If a robot's shoulder overruns, lugs on its arm strike one of two polyurethane buffers. This part carries both buffers on the robot's column.

Datum: the centre of a flat pad on the column, 108 x 188 mm. The shoulder's axis lies square to the pad at x = −310 mm; z points away from the pad.

1. Pad: M16 threads at x ±32, y ±70; 20 mm reamed holes for locating pins at y ±70 on the centre line.
2. Buffers: 80 mm across, M12 stud 18 mm long. Seats centred at x 0, y ±28, z 68, facing away from each other and each leaning 25.5° toward the shoulder's axis.
3. Each buffer pushes with up to 90 kN along its axis, one at a time.
4. The arm's hub sweeps to 250 mm from the shoulder's axis; stay 5 mm clear.
5. Indoors, painted surroundings. 300 a year.

The blow comes 68 mm above the pad, so the block must resist both sliding and tipping. Two 20 mm pins take the sliding. With the twist from the lean, the worse one carries about 49 kN, or 156 MPa in shear. The four M16 screws then have only the moment to hold, on a foot of 100 x 180 mm, 27 mm thick.

One wedge-shaped post backs both buffers, as their seats lean the same way: it is narrow toward the shoulder and wide away from it. It rises to 108 mm, just the top edge of an 80 mm buffer, so the whole seat is supported. The foot's edge stays 260 mm from the shoulder's axis, clear of the hub.

Ductile iron bears shocks and casts this solid shape without a core. Foot, seats and holes are milled, and the buffers' threads cut in a jig. Both pin holes are finished in one holding, to share the load.

CAD program (FreeCAD, mm):

```python
"""Buffer block."""

import math
import FreeCAD as App
import Part
from FreeCAD import Vector

DRAFT = 1.5
STOCK = 3  # left on cast faces that are machined
PITCH = {3: 0.5, 4: 0.7, 5: 0.8, 6: 1, 8: 1.25, 10: 1.5, 12: 1.75, 16: 2, 20: 2.5}
CLEAR = {4: 4.5, 5: 5.5, 6: 6.6, 8: 9, 10: 11, 12: 13.5, 16: 17.5, 20: 22, 24: 26}


def corners_of(x, y, centre=(0, 0)):
    return tuple((centre[0] + i * x / 2, centre[1] + j * y / 2) for i, j in ((1, 1), (-1, 1), (-1, -1), (1, -1)))


def outline(corners, z, inset=0):
    """A wire at z of lines and tangent arcs through convex corners (x, y, radius), anticlockwise."""

    def right(heading):
        return Vector(math.sin(heading), -math.cos(heading), 0)

    arcs = []
    for k, (x, y, radius) in enumerate(corners):
        before, after = corners[k - 1], corners[(k + 1) % len(corners)]
        come = math.atan2(y - before[1], x - before[0])
        turn = (math.atan2(after[1] - y, after[0] - x) - come) % math.tau
        centre = Vector(x, y, z) - right(come + turn / 2) * (radius / math.cos(turn / 2))
        arcs.append([centre + right(come + turn * f) * (radius - inset) for f in (0, 0.5, 1)])
    edges = []
    for arc, following in zip(arcs, arcs[1:] + arcs[:1]):
        edges.append(Part.Arc(*arc).toShape())
        edges.append(Part.LineSegment(arc[-1], following[0]).toShape())
    return Part.Wire(edges)


def oblong(x0, x1, y0, y1, radius):
    return [(x0, y0, radius), (x1, y0, radius), (x1, y1, radius), (x0, y1, radius)]


def block(corners, z, height, slope=DRAFT):
    """An outline drawn up from z with draft."""
    inset = height * math.tan(math.radians(slope))
    return Part.makeLoft([outline(corners, z), outline(corners, z + height, inset)], True, True)


BUFFER_STUD = (12, 18)


def pair(spacing):
    return ((0, spacing / 2), (0, -spacing / 2))


CHEEK_OUT = 300
BLOCK_DOWEL = (20, 40)  # two take the blow, and the screws only its moment
STOP_LUG_Y = -366
BUFFER_FOOT, BUFFER_FOOT_T, POST_TOP, BLOCK_COUNTERBORE = (100, 180), 27, 108, (26, 17)
BUFFER_SEAT, BUFFER_LEAN = 28, 25.5  # each buffer stands square to its lug on the link arm


def buffer_block_skin():
    x, y, slope = BUFFER_FOOT[0] / 2, BUFFER_FOOT[1] / 2, math.tan(math.radians(BUFFER_LEAN))
    narrow, wide = (BUFFER_SEAT + 5 + end * (x - 6) * slope for end in (-1, 1))
    foot = block(oblong(-x, x, -y, y, 10), -STOCK, BUFFER_FOOT_T + STOCK)
    post = block([(6 - x, -narrow, 5), (x - 6, -wide, 8), (x - 6, wide, 8), (6 - x, narrow, 5)], 20, POST_TOP - 20, slope=1.1)
    skin = foot.fuse(post).removeSplitter()
    # the edges where the post meets the top of the foot
    meeting = [
        e for e in skin.Edges
        if abs(e.CenterOfMass.z - BUFFER_FOOT_T) < 0.01 and abs(e.CenterOfMass.x) < x - 4 and abs(e.CenterOfMass.y) < wide + 4
    ]
    return skin.makeFillet(3, meeting)


def buffer_block_cuts():
    # foot
    length, width = BUFFER_FOOT[0] + 22, BUFFER_FOOT[1] + 22
    cuts = [Part.makeBox(length, width, STOCK + 1, Vector(-length / 2, -width / 2, -STOCK - 1))]

    # dowels
    for x, y in pair(140):
        cuts.append(Part.makeCylinder(BLOCK_DOWEL[0] / 2, BUFFER_FOOT_T, Vector(x, y, 0)))

    # buffer faces
    for side in (-1, 1):
        face = Part.makeBox(136, 24, POST_TOP - BUFFER_FOOT_T, Vector(-68, side * 12 - 12, 0))
        face.Placement = App.Placement(
            Vector(0, side * BUFFER_SEAT, BUFFER_FOOT_T + 0.5), App.Rotation(Vector(0, 0, 1), side * BUFFER_LEAN)
        ) * face.Placement
        cuts.append(face)

    # foot screws
    for x, y in corners_of(64, 140):
        cuts.append(Part.makeCylinder(CLEAR[16] / 2, BUFFER_FOOT_T, Vector(x, y, 0)))
        cuts.append(Part.makeCylinder(BLOCK_COUNTERBORE[0] / 2, BLOCK_COUNTERBORE[1] + 0.5, Vector(x, y, BUFFER_FOOT_T - BLOCK_COUNTERBORE[1])))

    # buffer studs; a blind thread is drilled three pitches deeper
    d, depth = BUFFER_STUD[0], BUFFER_STUD[1] + 3
    for side in (-1, 1):
        angle = math.radians(side * (90 + BUFFER_LEAN))
        outward = Vector(math.cos(angle), math.sin(angle), 0)
        start = Vector(0, side * BUFFER_SEAT, 2 - CHEEK_OUT - STOP_LUG_Y) + outward * 0.5
        cuts.append(Part.makeCylinder(d / 2, depth + 0.5, start, outward * -1))
        cuts.append(Part.makeCylinder((d - PITCH[d]) / 2, depth + 3 * PITCH[d] + 0.5, start, outward * -1))
    return cuts


buffer_block = buffer_block_skin()
for tool in buffer_block_cuts():
    buffer_block = buffer_block.cut(tool)

result = buffer_block.removeSplitter()
Part.show(result)
```
